- Purpose: stop a button cell as a fingertip pushes it into an open wire holder, and keep its far side from rising.
- Datum: middle of the cell's seat on the board's top face, with +x the way in.
- The cell is 5.8 mm across and comes to rest centred on the datum. Its top is at most 3.72 mm up; the straight side of its can begins 1.2 to 1.5 mm up, by the cell's height.
- Foot: a plated 0.45 mm hole at x = 3.1, y = 0, through the 0.6 mm board.
- A 0.3 mm hoop wire spans the seat along y at x = 0, its legs' middles 6.2 mm apart and its top 4.02 mm above the board. This part may be joined to it there.
- A bowed disc of 0.04 mm spring foil lies on the board under the cell and presses it up against the hoop.
- Load: 5 N along +x from the cell.
- The cell's upper face needs air.
- Worn by a bird, so every milligram counts. 400 a year.

The 5 N push sets the wire size. The leg leans away under load, so the can bears on it near its lower edge, at most 1.52 mm up. As a lone post, 0.35 mm spring wire would see 5 x 1.52 / 0.0042 = 1,810 MPa, over its 1,400. So the wire turns over at the top and runs to the hoop, where it is soldered. The tie brings the stress down to an estimated 1,100 to 1,300 MPa, to be tested with the shortest cell. Wire of 0.3 mm would have about 1.6 times the stress and fail.

The leg's inner face stands at 2.925 mm, right behind the seated cell's 2.9 mm radius. The knee's underside lies within 0.1 mm of the cell's highest top, so the back of the cell barely tips. From there the wire climbs gently to lie on top of the hoop and laps 0.2 mm past its middle. One 0.5 mm radius bend makes the part. Copper over nickel lets it solder.

The model, in FreeCAD:

```python
"""Cage stay. z = 0 is the board's underside, 0.6 below the brief's datum."""

import math
import FreeCAD as App
import Part
from FreeCAD import Vector

BOARD_T = 0.6
SPRING_WIRE = 0.35  # plated stainless spring wire, good for 1400 MPa; 0.05 thicker than the hoops, so that the stays bear a fingertip
SPRING_BEND = 0.5
CELL_H = 3.6  # the tallest; the standard allows 3.3 to 3.6, and the holder presses on the whole range
CAGE_SPAN = 6.2  # between the legs' middles: a PR70 cell passes with 0.1 to spare
HOOP_WIRE = 0.3
STAY_LAP = 0.2
DISC_T = 0.04
BOW_SPARE = 0.08  # travel left under the tallest cell, so that plating and the gauge's scatter never press the bow solid
CELL_TOP = BOARD_T + CELL_H
CELL_LIFT = DISC_T + BOW_SPARE
ROOF = CELL_TOP + CELL_LIFT  # the tallest cell on its bow; the legs are soldered over a gauge that straddles the disc
HOOP_MIDDLE = ROOF + HOOP_WIRE / 2
UP = Vector(0, 0, 1)


def wire_section(path, diameter):
    first = path.Edges[0]
    start = first.FirstParameter
    return Part.Wire(Part.makeCircle(diameter / 2, first.valueAt(start), first.tangentAt(start)))


def centre_line(corners, radii):
    """Straight lines between the corners, with a bend radius for each corner."""
    edges = []
    start = corners[0]
    for before, corner, after, radius in zip(corners, corners[1:], corners[2:], radii):
        way_in, way_out = (corner - before).normalize(), (after - corner).normalize()
        half_turn = way_in.getAngle(way_out) / 2
        setback = radius * math.tan(half_turn)
        bend_start = corner - way_in * setback
        if not bend_start.isEqual(start, 1e-7):
            edges.append(Part.LineSegment(start, bend_start).toShape())
        start = corner + way_out * setback
        inward = (way_out - way_in).normalize()
        bend_middle = corner + inward * (radius / math.cos(half_turn) - radius)
        edges.append(Part.Arc(bend_start, bend_middle, start).toShape())
    edges.append(Part.LineSegment(start, corners[-1]).toShape())
    return Part.Wire(edges)


def bent_wire(corners, radii, diameter):
    path = centre_line(corners, radii)
    return path.makePipeShell([wire_section(path, diameter)], True, False)


def stay_path():
    """The back stop of a cage: a push of 5 N gives it 1100 to 1300 MPa. Its knee keeps the cell level, and it ends across the top of the hoop."""
    knee = Vector(CAGE_SPAN / 2, 0, ROOF + SPRING_WIRE / 2)
    crossing = UP * (HOOP_MIDDLE + (HOOP_WIRE + SPRING_WIRE) / 2)
    return [Vector(knee.x, 0, 0), knee, crossing + (crossing - knee).normalize() * STAY_LAP], [SPRING_BEND]


result = bent_wire(*stay_path(), SPRING_WIRE)
Part.show(result)
```
